- The user presses this with a finger to free a router's depth nut from its screw.
- Datum: centre of the brass nut's outer end face; x forward, y up, z out toward the finger.
- The nut's end is 20 x 8 mm. The screw's bore comes within 2.1 mm of that face in the middle, but stays 5 mm away from 5.5 mm out on either side.
- The button sits in a cast recess with mouth corners (−14, −7.4), (16.9, −7.4), (15.4, 7.4) and (−10.3, 7.4). It narrows inward by 0.2 mm a side.
- The recess's floor is at z −2.3; the frame's outer face is at about z 1.3.
- Stroke: 2 mm inward, against 13 to 19 N.
- Wood dust, gloved or dusty fingers.
- Quantity: 50,000 a year.

A finger pushes with up to 19 N, so the button fills its recess to spread the force. It keeps at least 0.2 mm of gap all round and still has 0.3 mm under it when fully pressed. The plate is 2 mm thick, and its sides taper 3° for the mould.

Three ribs across the face, 0.7 mm high, give a dusty finger some hold.

The nut has too little metal in its middle for any fixing. Two pegs therefore stand at x ±7, where 3 mm of length fits. They are 2.85 mm thick, for glue in 3 mm holes, and chamfered at the tips to find them. Two pegs also stop the button from turning on the nut.

Glass-filled nylon is stiff enough for the overhanging ends, and the shape comes out of a simple two-part mould.

CAD program (CadQuery, mm):

```python
"""Release button."""

import cadquery as cq

PEG_X = 7
PEG_D = 3
PEG_L = 3
BUTTON = [(-13.5, -7), (16.5, -7), (15, 7), (-10, 7)]


def span(x0, x1, y0, y1):
    return [(x0, y0), (x1, y0), (x1, y1), (x0, y1)]


outline = cq.Sketch().polygon(BUTTON + BUTTON[:1]).vertices().fillet(1)
button = cq.Workplane("XY").placeSketch(outline).extrude(2, taper=3)

for y in (-3.6, 0, 3.6):
    rib = (
        cq.Workplane("XY", origin=(0, 0, 2))
        .polyline(span(-9.5 + 0.25 * y, 13.5 - 0.1 * y, y - 1, y + 1))
        .close()
        .extrude(0.7, taper=30)
    )
    button = button.union(rib)

pegs = (
    cq.Workplane("XY")
    .pushPoints([(-PEG_X, 0), (PEG_X, 0)])
    .circle((PEG_D - 0.15) / 2)
    .extrude(-PEG_L)
)

result = button.union(pegs).faces("<Z").edges().chamfer(0.4)
```
